On each side of a transport robot a rocker swings 3.75 degrees one way and 5 the other, all day, on one pin. Design that pin; we need 1,600 a year.

Measure along the pivot from the outer face of the outer support, inward:
- outer support, 20 mm reamed hole: 0 to 6.35
- PTFE-lined bushes, 20 mm bore, in the rocker: 6.75 to 23.25 and 69.25 to 85.75
- inner support, 20 mm reamed hole: 86.15 to 92.5

The outer support has two M4 threads, 15 mm either side of the axis. The pin goes in from outside, over a rail whose top lies 21 mm below the axis. It must neither turn nor creep out, and must come out for service from that side alone.

Static load is 1.7 kN across the pin; allow double for thresholds.

Only the bushes should wear, so the pin needs a hard, smooth surface. I turn it from C45, induction harden the shank and grind it to 19.96 mm, a slide fit in the 20 mm holes.

Strength is no problem. Even with 3.4 kN in the middle of the 86 mm between supports, the moment is 73 N m and the stress 93 MPa.

The shank is 94 mm long and passes the inner support by 1.5 mm, so its end chamfer lies outside the hole. The 40 mm head, 4 mm thick, has two 4.5 mm holes for M4 screws. They stop both turning and creeping, and the pin draws out once they are removed. The head's radius of 20 mm just passes over the rail. A chamfer of 0.8 mm leads the shank through both bushes without cutting their lining.

CAD program (FreeCAD, mm):

```python
"""Pivot pin."""

import FreeCAD as App
import Part
from FreeCAD import Vector

CLEAR = {3: 3.4, 4: 4.5, 5: 5.5, 6: 6.6, 8: 9}  # clearance holes
SIDE_X = 146
SIDE_T = 6.35
PIVOT_D = 20
TUBE_L = 76
TUBE_PLAY = 0.4
BUSH_T = 1.5
TUBE_X = SIDE_X + SIDE_T + TUBE_PLAY + BUSH_T
LUG_X = TUBE_X + TUBE_L + BUSH_T + TUBE_PLAY
PIN_L, PIN_HEAD = LUG_X + SIDE_T - SIDE_X + 1.5, (40, 4)
PIN_SCREWS = [(15, 0), (-15, 0)]  # they hold the pin in, and keep it from turning


def lathe(*profile):
    """A solid of revolution about z, from points (diameter, z)."""
    points = [Vector(d / 2, 0, z) for d, z in profile]
    face = Part.Face(Part.makePolygon(points + points[:1]))
    return face.revolve(Vector(0, 0, 0), Vector(0, 0, 1), 360)


def drill(points, d, z, depth):
    """Holes against z, from height z."""
    return [Part.makeCylinder(d / 2, depth, Vector(x, y, z - depth)) for x, y in points]


PIN_D = PIVOT_D - 0.04
ease = 0.8  # a lead-in chamfer on each edge that stands out
PIN_OUT = [
    (0, -PIN_HEAD[1]),
    (PIN_HEAD[0] - 2 * ease, -PIN_HEAD[1]),
    (PIN_HEAD[0], -PIN_HEAD[1] + ease),
    (PIN_HEAD[0], -ease),
    (PIN_HEAD[0] - 2 * ease, 0),
    (PIN_D, 0),
    (PIN_D, PIN_L - ease),
    (PIN_D - 2 * ease, PIN_L),
    (0, PIN_L),
]

result = lathe(*PIN_OUT).cut(drill(PIN_SCREWS, CLEAR[4], 0, PIN_HEAD[1]))
Part.show(result)
```
